Seal wanted for the lid of an electrical box. The box stands in a robot's cabinet where paint mist and dust get in whenever a door is open.

The box's open edge is a rectangle of 350 × 450 mm outside, in 1.5 mm sheet. The lid is a shallow folded pan. Its inside is flat over 356 × 456 mm before the bends begin, and it is centred on the box. Four hexagon posts, 10 mm across flats, stand inside the box at ±150 mm and ±195 mm from its middle. The lid is screwed down onto them, and then 4 mm remain between the lid's inside and the box's edge.

The lid comes off for service, and the seal should stay with it. Each robot has three such boxes, so 300 a year.

The posts stop the lid at a fixed gap of 4 mm, so the fitter can't crush the seal by overtightening. Foam 6 mm thick is then pressed by a third.

The frame measures 355 × 455 mm outside and lies on the flat of the lid, just inside the bends. It is 12 mm wide. The box's edge presses into it 2.5 mm from the outside, and about 8 mm of foam remains inside the wall, so the lid may sit a little off centre. The opening of 331 × 431 mm clears the posts.

The foam is glued into the lid and comes away with it. Cutting the frame in one piece by laser leaves no joints at the corners, where strips would leak first.

The part in build123d (millimetres):

```python
"""Box seal."""

from functools import cache
from build123d import *

SEAL_T = 6
BOX = (350, 450)
BOX_SEAL = 4
CUT = Mode.SUBTRACT


def about(middle, size):
    return middle - size / 2, middle + size / 2


def outline(points, r=0, plane=Plane.XY):
    """A polygon with rounded corners; a third number in a point is that corner's own radius."""
    face = Face(Wire.make_polygon([p[:2] for p in points]))
    for point in points:
        if radius := point[2] if len(point) > 2 else r:
            face = face.fillet_2d(radius, [face.vertices().sort_by_distance((*point[:2], 0))[0]])
    return plane * (face if face.normal_at().Z > 0 else -face)


def rectangle(u, v, r=0, plane=Plane.XY):
    return outline([(u[0], v[0]), (u[1], v[0]), (u[1], v[1]), (u[0], v[1])], r, plane)


def foam(u, v, t=SEAL_T, width=0):
    """A foam strip, or with a width a frame."""
    with BuildPart() as seal:
        with BuildSketch():
            add(rectangle(u, v))
            if width:
                add(rectangle((u[0] + width, u[1] - width), (v[0] + width, v[1] - width), 2), mode=CUT)
        extrude(amount=t)
    return seal.part


@cache
def make_box_seal():
    return foam(about(0, BOX[0] + 5), about(0, BOX[1] + 5), 1.5 * BOX_SEAL, 12)


result = make_box_seal()
```
